Design the cover for a service opening in the flat outer side wall of an indoor cooling cabinet; 400 are needed a year. Take the opening's centre as datum. The opening is 480 wide and 1,940 high, and the wall's flat face runs on to 1,025 below and 1,055 above the datum. Four M5 screws with 10 mm washers enter the frame through the wall, 265 to either side, at 600 below and 610 above; the frame's holes may lie 1 mm out. Two 40 mm wide steel hooks will be welded to the back, 200 to either side, between 636 and 657 above. They carry the cover's weight on a frame rail while the screws are out. A neighbouring cabinet may stand only 80 mm away.

The wall around the opening is flat and the frame lies behind the screws, so the cover can be a plain sheet that lies on the wall. I make it of 2 mm mild steel, laser cut and then coated with its hooks. With no folds, it takes little of the 80 mm beside the cabinet.

At 600 x 2,020 it overlaps the opening by 60 at each side and 40 at top and bottom. The screws stand 25 outside the opening, so they clamp the sheet onto the wall, and 35 inside its edge. Their holes are 7 mm, to allow for the frame's 1 mm error. The corners have a radius of 3.

The sheet weighs 0.6 x 2.02 x 0.002 x 7,850 = 19 kg, which is why the hooks matter. The price of a flat sheet is that its long edges have no stiffening between screws 1,210 apart.

The model, in CadQuery:

```python
"""Hatch. Its back lies on z = 0. Heights run along y from the floor, so the opening's centre, the brief's datum, is at (0, 1135)."""

import cadquery as cq

PANEL_HOLE = 7
SKIN = 2
HATCH_Y, HATCH_W, HATCH_Z = 1020, 600, (125, 2145)
HATCH_SCREW_Y, HATCH_SCREW_Z = (755, 1285), (535, 1745)

hatch = (
    cq.Workplane("XY")
    .center(0, sum(HATCH_Z) / 2)
    .rect(HATCH_W, HATCH_Z[1] - HATCH_Z[0])
    .extrude(SKIN)
    .edges("|Z")
    .fillet(3)
)
screw_holes = (
    cq.Workplane("XY")
    .pushPoints([(y - HATCH_Y, z) for y in HATCH_SCREW_Y for z in HATCH_SCREW_Z])
    .circle(PANEL_HOLE / 2)
    .extrude(SKIN)
)

result = hatch.cut(screw_holes)
```
